- One cap closes each side of a robot's wrist pivot and holds a taper roller bearing's outer ring under preload.
- Datum: the outer face of the wrist's boss, 76 mm across, bored 47 mm, with four M4 threads, 12 deep, on a 60 mm circle.
- The outer ring's end lies 8 mm below the datum. Shim rings of 37 × 47 mm, about 0.5 thick, set the preload on top of it.
- Inner ring and shaft also end 8 mm below the datum. They turn against the cap and must not touch it.
- A levelling rod sweeps past 7 mm above the datum, and screw heads must stay below it too.
- Outward push from the bearing: about 0.5 kN.
- Indoors with cardboard dust; 600 a year.

The cap must press on a ring 8 mm down the bore yet rise less than 7 mm above it. A spigot of 46.96 mm reaches 7.5 mm in and meets the shim, so the shim's thickness alone sets the preload once the flange is tight on the boss. The spigot's end is relieved over 37 mm, which leaves 4 mm to the turning shaft and inner ring.

Outside, the flange is 74 mm across and 5 thick. The M4 heads are sunk 3 mm and stand 1 mm proud, 1 mm clear of the rod. Sinking them fully would leave only 1 mm of metal under each head; now there are 2 mm, for about 125 N a screw.

The load is light and the shape round, so the cap is turned from 6061-T6 from both sides, then drilled and counterbored. One form serves both sides of the pivot.

The part in CadQuery (millimetres):

```python
"""Wrist cap."""

import cadquery as cq

FIT = 0.04
LEAD_IN = 0.5
CLEAR = {3: 3.4, 4: 4.5, 5: 5.5, 6: 6.6, 8: 9, 10: 11}
PIVOT_OD = 47
PIVOT_WIDE = 15
TIP_HALF = 29
PIVOT_BOSS_R = 38
PIVOT_BOSS = (32, 52)
WRIST_CAP_THICK = 5
WRIST_CAP_CIRCLE = 60


def spigot(diameter, play=FIT):
    return (diameter - play) / 2


WRIST_SHAFT_HALF = TIP_HALF + PIVOT_WIDE
SHIM = 0.5
WRIST_CAP_DEEP = PIVOT_BOSS[1] - WRIST_SHAFT_HALF - SHIM

result = (
    cq.Workplane("XY")
    .circle(PIVOT_BOSS_R - 1)
    .extrude(WRIST_CAP_THICK)
    .faces(">Z").edges().chamfer(1)
    # spigot, hollow below z = -4
    .faces("<Z").workplane()
    .circle(spigot(PIVOT_OD))
    .extrude(WRIST_CAP_DEEP)
    .faces("<Z").edges().chamfer(LEAD_IN)
    .faces("<Z").workplane()
    .circle(PIVOT_OD / 2 - 5)
    .cutBlind(-(WRIST_CAP_DEEP - 4))
    # screw holes
    .faces(">Z").workplane()
    .polarArray(WRIST_CAP_CIRCLE / 2, 0, 360, 4)
    .cboreHole(CLEAR[4], 8, 3)
)
```
